A steel bar outside a gripper shows two switches where the jaw is, and this part carries it on the jaw. Heights are from the jaw's top face.

The jaw has a seat 2.5 across and 3 deep, with a 2-56 thread below it, tapped to 7.8 deep. Above the jaw it passes through a slot 3.4 wide in the gripper's body, which ends at 9.6, and moves 3.5 mm along that slot.

The bar's underside must stand at 10.0. The bar is 6 high, has a 2.5 mm hole right through and is locked by a screw from the side. A careless knock can put 100 N on the bar at 13 above the jaw. The fitter must be able to tighten this part from above before the bar goes on. We need 500 a year.

The knock decides the material. Bending at the jaw's top is 100 × 13 = 1,300 N mm. A pin of 2.48 mm, the most that fits the seat, has a section of 1.5 mm³, so it sees about 870 MPa. Soft steel would bend. I use 42CrMo4, hardened like a socket screw and ground.

The shank stands in the seat on its shoulder, so the seat takes the bending and the thread below only holds it down. A 1.6 mm neck, 1.5 long, separates the two.

A collar 3 mm across sets the bar's height. It starts 0.5 above the jaw, so the shoulder and not the collar seats, and it keeps 0.2 mm from each side of the slot.

It is turned from wire. The top has a 1.27 mm hexagon socket, 1.5 deep, and ends 0.7 below the bar's top, where a key still reaches it.

CAD program (build123d, mm):

```python
"""Target pin. Its shoulder, Z = 0, stands on the floor of the seat in the jaw."""

from collections import namedtuple
from math import radians, tan
from build123d import *

Thread = namedtuple("Thread", "d pitch drill clear")
UNC_2 = Thread(2.18, 0.454, 1.75, 2.4)
DRILL_POINT = 140
LEAD_IN = 0.3
PLAY = 0.05
COAT = 0.03  # what hard anodising takes off a width
BODY_H = 35
TOP = BODY_H / 2
CHANNEL_W = 15.9
JAW_H = CHANNEL_W - PLAY - COAT
PIN_SEAT = 3
BAR_Y = TOP + 0.4
PIN_D = 2.48
PIN_THREAD_L = 4
PIN_L = 18.3
PIN_NECK_D, PIN_NECK_L, PIN_KEY, PIN_KEY_DEEP = 1.6, 1.5, 1.27, 1.5
PIN_PILOT, PIN_PILOT_DEEP, PIN_CHAMFER = 1.3, 2.5, 0.2
PIN_Y = JAW_H / 2 - PIN_SEAT
COLLAR_D, COLLAR_FROM, COLLAR_TO = 3, PIN_SEAT + 0.5, BAR_Y - PIN_Y  # the bar stands on it


def turned(profile):
    """A solid of revolution about Z from (diameter, z) corners."""
    with BuildPart() as solid:
        with BuildSketch(Plane.XZ):
            Polygon(*[(d / 2, z) for d, z in profile], align=None)
        revolve(axis=Axis.Z)
    return solid.part


def point(d):
    """Length of a drill's point."""
    return d / 2 / tan(radians(DRILL_POINT / 2))


def drilled(d, depth):
    """The room of a blind hole that runs down from Z = 0."""
    return turned([(0, 0), (d, 0), (d, -depth), (0, -depth - point(d))])


with BuildPart() as pin:
    add(turned([(0, -PIN_THREAD_L), (UNC_2.d - 2 * LEAD_IN, -PIN_THREAD_L), (UNC_2.d, LEAD_IN - PIN_THREAD_L), (UNC_2.d, -PIN_NECK_L),
                (PIN_NECK_D, -PIN_NECK_L), (PIN_NECK_D, 0), (PIN_D, 0), (PIN_D, COLLAR_FROM), (COLLAR_D, COLLAR_FROM),
                (COLLAR_D, COLLAR_TO), (PIN_D, COLLAR_TO), (PIN_D, PIN_L - PIN_CHAMFER), (PIN_D - 2 * PIN_CHAMFER, PIN_L), (0, PIN_L)]))
    with BuildSketch(Plane.XY.offset(PIN_L)):
        RegularPolygon(PIN_KEY / 2, 6, major_radius=False)
    extrude(amount=-PIN_KEY_DEEP, mode=Mode.SUBTRACT)
    with Locations((0, 0, PIN_L)):
        add(drilled(PIN_PILOT, PIN_PILOT_DEEP), mode=Mode.SUBTRACT)

result = pin.part
```
